A hollow strut carries a push from a left hip drive to a thigh cuff, and this is its front half, bonded to a rear half along its whole length, 20,000 a year, outdoors. In mm from the hip axis, with x down the thigh, y outward and z forward, the upper end sits in a metal socket from x 72 to its mouth at x 98, 13.3 wide and 23.3 deep there and centred on y 0, z 0, and is crossed sideways by M3 screws at x 78 and 93, z 6.5. The lower end, 22 wide and 13 deep over both halves, closes round a tongue 16.8 x 8.4 from x 302 to 316, centred on y -76, z 57; the cuff pulls with 36 N fore and aft at x 330, y -76, and the strut must pass outside the thigh without touching it.

The line from socket to cuff bends in two planes, and the section has to turn from deep to wide on the way. A moulding does that at no extra cost, and an open half shell comes straight out of its mould. Glass-filled nylon gives the stiffness.

- **Path.** The shell first bows 14 outward, by x 182, then sweeps inward and forward to the cuff, so that it stays off the thigh.
- **Wall.** At the socket's mouth the bending is 36 N x 232 mm = 8.4 N m, and near the tip only about 1 N m. The wall is 2.8 down to x 250 and thins to 2.0 by x 290.
- **Seam.** The cuff's offset twists the strut with 36 N x 76 mm = 2.7 N m at the socket. Near x 140, where the strut leans outward, its own line passes 135 from the pull, and the twist grows to 36 N x 135 mm = 4.9 N m, which shears the bond. The rim therefore carries a tapered tongue that laps inside the rear half, 2.4 at the ends and 5 along the middle, with 0.15 for adhesive. The wall encloses about 240 mm² near x 140, so the bond bears 4900 N mm / (2 x 240 mm² x 5 mm) = 2 MPa there, which is little for a structural adhesive.
- **Root.** Holes of 3.3 clear the screws. They run across the mould's draw, so they are drilled after moulding.

The part in CadQuery (millimetres):

```python
"""Left strut front."""

import math
import cadquery as cq

HINGE_R = 63
CUFF_DOWN, CUFF_IN, CUFF_AHEAD = 330, 76, 57  # cuff pivot: along the thigh, inward from the hinge, forward
DRAFT = 2
EAR_R = 7
STRUT_WALL, TIP_WALL, THIN_FROM, THIN_TO = 2.8, 2, 250, 290
SEAM_LIP, SEAM_GLUE = 0.43, 0.15  # the share of the wall that laps over the tongue, and the bond line between them
SEAM_FOOT = 2.4  # the tongue ends so far behind the middle, clear of the root's screws; a longer lap moves the parting forward
SOCKET_FROM = HINGE_R + EAR_R
SOCKET_TO = 98
SOCKET_W = 28
ROOT_FROM, ROOT_SIZE, ROOT_SCREWS, ROOT_SCREW_PITCH, ROOT_HOLE = SOCKET_FROM + 3, (13, 23), (78, 93), 13, 3.3
TIP_FROM = CUFF_DOWN - 14
TIP_SIZE = (22, 13)
TIP_TONGUE = 14
STRUT_ROWS = [  # it bows outward round the thigh, so that only the pads bear
    (ROOT_FROM, 0, 0, 11.2, 21.2, 4, SEAM_FOOT), (SOCKET_TO, 0, 0, *ROOT_SIZE, 4, 3.6), (127, 5, 1, 15, 24, 3.4, 5), (155, 12, 2, 16, 24, 3, 5), (182, 14, 6, 17, 24, 2.8, 5),
    (212, 5, 19, 21, 23, 2.6, 5), (240, -17, 38, 27, 21, 2.6, 4.5), (264, -46, 53, 30, 17, 2.8, 3.6), (284, -69, 58, 26, 14, 3.2, 2.8),
    (TIP_FROM - TIP_TONGUE, -CUFF_IN, CUFF_AHEAD, *TIP_SIZE, 3.6, SEAM_FOOT), (TIP_FROM, -CUFF_IN, CUFF_AHEAD, *TIP_SIZE, 3.6, SEAM_FOOT)]


def tan(angle):
    return math.tan(math.radians(angle))


def span(stops, place):
    """The index of the last of the rising stops that is not beyond a place."""
    return sum(stop <= place for stop in stops) - 1


def oval_side(width, depth, n, rise):
    """Half the width of an outline, at a share of its half depth. n: 2 is an ellipse, 4 full. It leans in from the seam by the draft."""
    return (width / 2 - tan(DRAFT) * depth / 2 * rise) * (1 - rise ** n) ** (1 / n)


def half_oval(x, y, z, width, depth, n):
    """The front half of an outline across X."""
    turns = [k * math.pi / 400 for k in range(401)]
    rise = [math.sin(t) ** (2 / n) if 0 < k < 400 else 0 for k, t in enumerate(turns)]
    fine = [cq.Vector(x, y + math.copysign(oval_side(width, depth, n, r), math.cos(t)), z + depth / 2 * r) for t, r in zip(turns, rise)]
    lengths = [0]
    for a, b in zip(fine, fine[1:]):
        lengths.append(lengths[-1] + (b - a).Length)
    points = [fine[0]]
    for k in range(1, 12):
        s = lengths[-1] * k / 12
        i = span(lengths, s)
        points.append(fine[i] + (fine[i + 1] - fine[i]) * ((s - lengths[i]) / (lengths[i + 1] - lengths[i])))
    points.append(fine[-1])
    ways = [(b - a).normalized() * (lengths[-1] / 12) for a, b in (fine[:2], fine[-2:])]
    return cq.Edge.makeSpline(points, tangents=ways, parameters=list(range(13)), scale=False)


def lines(*points):
    return [cq.Edge.makeLine(a, b) for a, b in zip(points, points[1:])]


def even(rows, count=42):
    """Rows at even steps, on curves that pass through the given ones and never overshoot them."""
    rates = [[(v - u) / (b[0] - a[0]) for u, v in zip(a, b)] for a, b in zip(rows, rows[1:])]
    slopes = [rates[0], *([2 * p * q / (p + q) if p * q > 0 else 0 for p, q in zip(a, b)] for a, b in zip(rates, rates[1:])), rates[-1]]
    out = []
    for x in [rows[0][0] + (rows[-1][0] - rows[0][0]) * i / (count - 1) for i in range(count)]:
        k = min(span([row[0] for row in rows], x), len(rows) - 2)
        h = rows[k + 1][0] - rows[k][0]
        t = (x - rows[k][0]) / h
        out.append([(1 + 2 * t) * (1 - t) ** 2 * a + t * (1 - t) ** 2 * h * p + t * t * (3 - 2 * t) * b + t * t * (t - 1) * h * q
                    for a, b, p, q in zip(rows[k], rows[k + 1], slopes[k], slopes[k + 1])])
    return out


def strut_rows():
    """Each row of the left strut about its parting, with the depths of the front and rear shells' ovals, and its wall measured along y and along z."""
    rows = even(STRUT_ROWS)
    for k, (x, y, z, width, depth, n, lap) in enumerate(rows):
        before, after, ahead = rows[max(k - 1, 0)], rows[min(k + 1, len(rows) - 1)], lap - SEAM_FOOT
        wall = STRUT_WALL + (TIP_WALL - STRUT_WALL) * min(max((x - THIN_FROM) / (THIN_TO - THIN_FROM), 0), 1)
        wide, deep = (wall * math.hypot(1, (after[i] - before[i]) / (after[0] - before[0])) for i in (1, 2))
        yield x, y, z + ahead, width, depth - 2 * ahead, depth + 2 * ahead, n, lap, wide, deep


def strut_moulding():
    """The front shell. The seam is a bonded scarf: a tapered tongue on its rim lies inside a lip of the rear one."""
    sections = []
    for x, y, z, width, front, rear, n, lap, wide, deep in strut_rows():
        hollow = width - 2 * wide
        outside = half_oval(x, y, z, width, front, n)
        inside = half_oval(x, y, z, hollow, front - 2 * deep, n)
        scarf = [(oval_side(width, rear, n, 2 * down / rear) - SEAM_LIP * wide - SEAM_GLUE, down) for down in (0, lap - SEAM_GLUE)]
        scarf.append((hollow / 2 + lap * tan(1), lap - SEAM_GLUE))
        left, right = ([cq.Vector(x, y + way * aside, z - down) for aside, down in scarf] for way in (-1, 1))
        sections.append(cq.Wire.assembleEdges([
            outside, *lines(outside.endPoint(), *left, inside.endPoint()),
            inside, *lines(inside.startPoint(), *right[::-1], outside.startPoint())]))
    return cq.Workplane(obj=cq.Solid.makeLoft(sections))


screws = (
    cq.Workplane("XZ")
    .pushPoints([(x, ROOT_SCREW_PITCH / 2) for x in ROOT_SCREWS])
    .circle(ROOT_HOLE / 2)
    .extrude(SOCKET_W / 2, both=True)
)

result = strut_moulding().cut(screws)
```
